Background: two V-belts drive an engine's fan, and a pulley that pushes on them from inside keeps them tight. The part wanted carries that pulley.

- It lies on the flat front of the engine's timing cover and is held by two M8 bolts of that cover, 100 mm apart on a level line. Left and right are as seen from the engine.
- The pulley turns on a bought stub with an M16 thread. In the middle position the stub is 107 mm below the right-hand bolt and 23 mm to its left.
- The pulley must swing about that bolt, 16° one way and 6° the other, to fit and retension belts.
- The water pump's round body stands above the cover. Its axis is 78 mm above the bolts' line and 40 mm to the left of the left-hand bolt. Its radius is 51.5 mm level with the cover's front, and 48 mm from 2 mm in front of that.
- The belts run 66 mm in front of the part and pull with about 500 N.
- A mechanic sets it with one spanner.
- 40 are needed a year.

The arm is flat, so it is laser-cut from 10 mm S235, then drilled, tapped and bevelled at one corner. Ten millimetres gives the M16 stub, which ends 1 mm short of the cover, 4.5 turns of thread without a welded nut.

The right-hand bolt passes a 9 mm hole and is the pivot. The left-hand bolt passes a curved slot of 100 mm radius, 10 mm wide, that allows the 22° of swing. Over that angle the pulley, 109 mm from the pivot, moves 42 mm.

On the 6° that slacken the belts, the arm's upper left corner swings up to the water pump. With a plain edge it meets the pump after about 3°, and at 6° is 1.7 mm inside it. So the back of that corner has a flat of 4 mm × 45°, cut straight across it and 20 mm long; this leaves 1.8 mm clear.

Friction under the slot's bolt holds the setting. The belts turn the arm with at most 500 N × 109 mm = 55 N m. An M8 bolt at about 15 kN, with friction of 0.15, resists with 2.2 kN × 100 mm = 220 N m.

The bare head can't keep up those 15 kN. Its seat is 11.6 mm across and the slot 10 mm wide, so it bears on about 7 mm² and sinks into the S235. So a hardened washer, 23 mm across and 4 mm thick, goes under it; that spreads the load over about 190 mm², at 80 N/mm². The M8 × 65 bolt then still has 6 mm of thread in the steel plate behind the cover, enough for 15 kN.

The outline is a broad five-sided plate, not a slim lever. The pull acts 76 mm in front of the cover and tips the arm with 38 N m, and the broad face lying on the cover takes that up.

The part in CadQuery (millimetres):

```python
"""Jockey arm, placed as on the engine: x runs back from the block's front face, y to the right and z up from the crankshaft's axis.

The cover's front is at x = -56, and the right-hand bolt at y = 140, z = 312.
"""

from math import atan2, cos, degrees, hypot, radians, sin
import cadquery as cq


def polar(radius, angle, centre=(0, 0)):
    return centre[0] + radius * cos(radians(angle)), centre[1] + radius * sin(radians(angle))


SKIRT = -75
TIMING_FRONT = -56
TIMING_BOSSES = [(-70, SKIRT), (60, SKIRT), (217, -10), (225, 110), (140, 312), (40, 312), (-190, 385), (-268, 315), (-268, 180), (-129, -10)]
JOCKEY = (117, 205)
JOCKEY_ARM_T = 10
JOCKEY_SWING = (-16, 6)
JOCKEY_FACE = TIMING_FRONT - JOCKEY_ARM_T
JOCKEY_BOSSES = TIMING_BOSSES[4:6]  # its arm's pivot and clamp
CLEARANCE = {4: 4.5, 5: 5.5, 6: 6.6, 8: 9, 10: 11, 12: 13.5, 16: 17.5, 20: 22}


def swing_slot(plane, pivot, bolt, width, swing):
    """The room for a bolt or body that swings about the pivot between two angles."""
    reach, angle = hypot(bolt[0] - pivot[0], bolt[1] - pivot[1]), degrees(atan2(bolt[1] - pivot[1], bolt[0] - pivot[0]))
    start, end = angle + swing[0], angle + swing[1]
    inner, outer = reach - width / 2, reach + width / 2
    return (
        plane.moveTo(*polar(inner, start, pivot))
        .threePointArc(polar(inner, angle, pivot), polar(inner, end, pivot))
        .threePointArc(polar(width / 2, end + 90, polar(reach, end, pivot)), polar(outer, end, pivot))
        .threePointArc(polar(outer, angle, pivot), polar(outer, start, pivot))
        .threePointArc(polar(width / 2, start - 90, polar(reach, start, pivot)), polar(inner, start, pivot))
        .close()
    )


pivot, clamp = JOCKEY_BOSSES
corners = [
    (JOCKEY[0] - 24, JOCKEY[1] - 24, 20),
    (JOCKEY[0] + 24, JOCKEY[1] - 24, 20),
    (pivot[0] + 28, pivot[1] + 18, 16),
    (clamp[0] - 6, clamp[1] + 42, 12),
    (clamp[0] - 18, clamp[1] - 22, 14),
]
face = cq.Workplane("YZ", origin=(JOCKEY_FACE, 0, 0))

arm = face.polyline([(y, z) for y, z, _ in corners]).close().extrude(JOCKEY_ARM_T)
for y, z, radius in corners:
    corner = cq.selectors.NearestToPointSelector((JOCKEY_FACE + JOCKEY_ARM_T / 2, y, z))
    arm = arm.edges("|X").edges(corner).fillet(radius)

# A flat of 4 x 45 degrees across the back of the upper left corner, which passes the water pump when the belts are slackened
bevel = cq.Workplane(cq.Plane(origin=(TIMING_FRONT, clamp[0] - 2, clamp[1] + 34), xDir=(1, 0, 0), normal=(0, *polar(1, 235))))
arm = arm.cut(bevel.polyline([(2, -2), (2, 20), (-20, 20)]).close().extrude(20, both=True))

result = (
    arm.cut(face.moveTo(*pivot).circle(CLEARANCE[8] / 2).extrude(JOCKEY_ARM_T))
    .cut(swing_slot(face, pivot, clamp, JOCKEY_ARM_T, JOCKEY_SWING).extrude(JOCKEY_ARM_T))  # a hardened washer 23 x 4 bridges it under the bolt's head
    .cut(face.moveTo(*JOCKEY).circle(16 / 2).extrude(JOCKEY_ARM_T))
)
```
